Inside a robot's first link, lines come up at the shoulder, are plugged together above a pulley and go down to the floor toward the elbow. This piece keeps them off the moving belt. Datum: shoulder axis and the link's underside, x toward the elbow.
- Pulley: 47.5 mm radius, top at z 25.5; the link swings ±75° over it
- Lid at z 31; floor at z 4 with M3 threads at (61, −16.5) and (69, −16.5)
- Belt's toothed side: y −33 at x 56, y −28 at x 84; belt roller of 16 mm radius at (72, 11.5), with the belt's other run round its near side, down to y −10
- Mated connectors, 16 mm long and 3.6 mm high: 7 mm, 9.5 mm and a 3.6 mm air union
- Going down: two flat cables 6.5 mm wide, a 2 mm tube and a 3 mm cable that turns back toward the shoulder along the floor
- 200 a year

Two jobs at two heights make one awkward shape: a shallow tray over the pulley and a hollow chute down between the belt's runs. Nylon powder printing gives it in one piece without a mould, and tumbling smooths it for the cables.

Only 5.5 mm lies between pulley and lid. The tray takes z 26 to 30.5, with 0.5 mm free on both sides, a 1 mm floor and 1.2 mm walls. Each connector has a cradle 0.2 mm wider than itself, which keeps it from shifting. The 7 mm connector's flat cable is 6.5 mm wide, and an opening 2 mm narrower than the cradle would leave it only 5.2 mm. So the cradle's wall toward the elbow is open to the full 7.2 mm from z 28 up; the 1 mm high shoulders left below still stop the connector.

The chute runs from x 56 to 84 and y −26.2 to −11.8, clear of belt and roller. The lines enter over a sill at z 27 and leave by a 5 mm high mouth on the floor. A second small opening lets the 3 mm cable turn back. A 3 mm thick ear takes both screws.

CAD program (build123d, mm):

```python
"""Lower cable guide."""

from functools import cache
from build123d import *

CLEARANCE = {2: 2.4, 3: 3.4, 4: 4.5, 5: 5.5, 6: 6.6, 8: 9}
ARM_TEETH_W = 16
LINK_T = 33
LID_T = 2
LINK_FLOOR = 4
TRAY_T = LINK_T - LID_T
PULLEY_Z = 8.5
PULLEY_RIM = 1
TEETH_Z = PULLEY_Z + PULLEY_RIM
PULLEY_TOP = TEETH_Z + ARM_TEETH_W
AIR_TUBE_D = 2
GUIDE_WALL = 1.2
GUIDE_PLAY = 0.5
GUIDE_SILL = 27
EAR_T = 3
GUIDE_BOTTOM = PULLEY_TOP + GUIDE_PLAY
GUIDE_TOP = TRAY_T - GUIDE_PLAY
CHUTE_X, CHUTE_Y, CHUTE_MOUTH, FLAT_CABLE_LANE = (56, 84), (-25, -13), 5, -16.5  # leads the lines down between the belt's runs
PLUG_TRAY, PLUG_X, PLUG_H, PLUG_PLAY = (13, 53, 10), (28, 44), 3.6, 0.1  # over the shoulder pulley: from, to, far edge
PLUG_STEP = 1  # height of the shoulders that stop the power plug, under its flat cable
ARM_LINES = {"power": (25, -7.5, 7), "encoder": (95, 3.5, 9.5), "air": (-40, -18.5, PLUG_H), "sensors": (-100, -23.4, 3)}  # angle in the shoulder post, lane and width on the tray


def on_top(points, z=0):
    return [Pos(x, y, z) for x, y in points]


GUIDE_WAYS = (1, -1)  # the harness runs toward the elbow in the lower link, and back in the upper
GUIDE_SCREWS = [[(sum(CHUTE_X) / 2 - way * x, FLAT_CABLE_LANE) for x in (1, 9)] for way in GUIDE_WAYS]


def panel(x0, x1, y0, y1, radius=0, mode=Mode.ADD):
    """A rectangle between its edges, in the open sketch."""
    with Locations(((x0 + x1) / 2, (y0 + y1) / 2)):
        RectangleRounded(x1 - x0, y1 - y0, radius, mode=mode) if radius else Rectangle(x1 - x0, y1 - y0, mode=mode)


def block(x0, x1, y0, y1, z0, z1, mode=Mode.ADD):
    with Locations((x0, y0, z0)):
        Box(x1 - x0, y1 - y0, z1 - z0, align=Align.MIN, mode=mode)


def hole(places, *steps):
    """Cuts a hole through (diameter, depth) steps at each place."""
    outline = [(0, 0, 0.3), (steps[0][0] / 2, 0, 0.3), *[(d / 2, 0, -depth) for d, depth in steps]]
    if steps[-1][0]:
        outline.append((0, 0, -steps[-1][1]))
    with Locations(*places):
        add(Solid.revolve(Face(Wire.make_polygon(outline)), 360, Axis.Z), mode=Mode.SUBTRACT)


def drilled(places, d, depth):
    hole(places, (d, 0), (d, depth))


def clearance(places, m, depth):
    drilled(places, CLEARANCE[m], depth)


def chute(way, screws):
    """The lines come in over its sill, and leave by a mouth at the link's floor."""
    (x0, x1), (y0, y1), (sill, mouth), wall = CHUTE_X, CHUTE_Y, CHUTE_X[::way], GUIDE_WALL
    block(x0, x1, y0 - wall, y1 + wall, LINK_FLOOR, GUIDE_TOP)
    block(x0 + wall, x1 - wall, y0, y1, LINK_FLOOR, GUIDE_TOP, Mode.SUBTRACT)
    block(sill - wall, sill + wall, y0, y1, GUIDE_SILL, GUIDE_TOP, Mode.SUBTRACT)
    block(mouth - wall, mouth + wall, y0, y1, LINK_FLOOR, LINK_FLOOR + CHUTE_MOUTH, Mode.SUBTRACT)
    block(*sorted((sill, screws[0][0] + way * 3.5)), 2 * FLAT_CABLE_LANE - y1, y1, LINK_FLOOR, LINK_FLOOR + EAR_T)
    clearance(on_top(screws, LINK_FLOOR + EAR_T), 3, EAR_T)


@cache
def make_lower_cable_guide():
    """A tray over the shoulder pulley, with a cradle of its own width for each plug, and the chute."""
    (start, end, far), (near, side), wall = PLUG_TRAY, CHUTE_Y, GUIDE_WALL
    back, front = PLUG_X[0] - PLUG_PLAY, PLUG_X[1] + PLUG_PLAY
    with BuildPart() as guide:
        for grow, low, mode in ((wall, GUIDE_BOTTOM, Mode.ADD), (0, GUIDE_SILL, Mode.SUBTRACT)):
            with BuildSketch(Plane.XY.offset(low)):
                panel(start, end + grow, near - grow, far + grow)
                panel(start, CHUTE_X[0], near - grow, side + grow)
            extrude(amount=GUIDE_TOP - low, mode=mode)
        block(back - wall, front + wall, near, far, GUIDE_SILL, GUIDE_TOP)
        for _, lane, wide in ARM_LINES.values():
            lead = max(wide - 2, 3) if wide != PLUG_H else AIR_TUBE_D
            for x0, x1, half in ((back, front, wide / 2 + PLUG_PLAY), (back - wall, front + wall, lead / 2 + PLUG_PLAY)):
                block(x0, x1, lane - half, lane + half, GUIDE_SILL, GUIDE_TOP, Mode.SUBTRACT)
        _, lane, wide = ARM_LINES["power"]
        half = wide / 2 + PLUG_PLAY
        block(front, front + wall, lane - half, lane + half, GUIDE_SILL + PLUG_STEP, GUIDE_TOP, Mode.SUBTRACT)  # its flat cable is nearly as wide as the plug, and leaves over the shoulders
        chute(GUIDE_WAYS[0], GUIDE_SCREWS[0])
        block(CHUTE_X[0], CHUTE_X[0] + wall, near, near + 4, LINK_FLOOR, LINK_FLOOR + CHUTE_MOUTH, Mode.SUBTRACT)  # the sensors' cable turns back here, to the amplifier
    return guide.part


result = make_lower_cable_guide()
```
